Sheets slide over the front rim of a laser cutter's table. The rim is thin sheet metal, and this part holds it up. Depths count from the bed's front face, heights from the floor, widths from the centre.

- Rim: underside at 778 high, reaching 135 back. A lip hangs 15 down from its rear edge, with its front face at 133.
- Support: a cross tube 80 to 180 back, top at 630, between two lengthwise beams.
- Those beams fill the widths from 730 to 890 on both sides. They start 64 back and their tops are at 680.
- The rim must be held beyond the beams too. The side covers' inner faces are at 1048.
- Load: a 190 kg sheet that tips over the rim as it is pushed in, 1.9 kN along 1300 mm, at worst on the part's front edge.
- Permanently joined to tube and beams; 200 a year.

One folded angle does the job: an upright leg stands on the cross tube, and a flange 95 mm wide lies under the rim. It is 4 mm S235, laser-cut with one bend, and welded down.

The leg is 148 mm high, which brings the flange from the tube at 630 up to the rim at 778. Its rear face is 125 back, 8 mm ahead of the rim's lip. The flange runs forward from there to 30 behind the front face.

The angle is 2080 mm long, 8 mm short of the covers at each end. From the beams outward, the leg is cut away 50 mm high, so it stands on them as well, with 1 mm of room beside them.

With the sheet on the front edge, 1900 x 91 / 1300 = 133 N mm acts on each millimetre. In 4 mm plate that is 50 MPa.

CAD program (OpenSCAD, mm):

```openscad
/* Front bearer. Y runs back from the leg's rear face, 125 behind the bed's front face; Z runs up from the cross tube's top, 630 above the floor. */

$fn = 96;

SHEET = 2;
MOUNT_T = 4;
BED_W = 2100;
RIM_Z = 780;
LEG = 160;
LEG_X = 810;
SIDE_TOP = 680;
CROSS_TOP = 630;
BEARER_FLANGE = 95;
SIDES = [1, -1];
INNER_X = LEG_X - LEG / 2;
eps = 0.1;


module block(x0, x1, y0, y1, z0, z1) {
    translate([min(x0, x1), min(y0, y1), min(z0, z1)])
        cube([abs(x1 - x0), abs(y1 - y0), abs(z1 - z0)]);
}


function arc(centre, r, from, to, steps = $fn / 4) =
    [for (i = [0 : steps])
        let (a = from + (to - from) * i / steps)
        centre + r * [cos(a), sin(a)]];


// A folded angle: its top face is at high, its upright's outer face at 0.
module angle_profile(flange, high, t) {
    radius = t;
    bend = [-radius - t, high - radius - t];
    polygon(concat(
        [[-flange, high]],
        arc(bend, radius + t, 90, 0),
        [[0, 0], [-t, 0]],
        arc(bend, radius, 0, 90),
        [[-flange, high - t]]
    ));
}


// An angle that stands on a cross tube and carries an end cover's rim.
module rim_bearer(half) {
    high = RIM_Z - SHEET - CROSS_TOP;
    rotate([90, 0, 90])
        linear_extrude(height = 2 * half, center = true)
            angle_profile(BEARER_FLANGE, high, MOUNT_T);
}


difference() {
    rim_bearer(BED_W / 2 - 10);
    for (s = SIDES)
        block(s * (INNER_X - 1), s * BED_W / 2, -MOUNT_T - eps, eps, -eps, SIDE_TOP - CROSS_TOP);  // steps onto the side beams
}
```
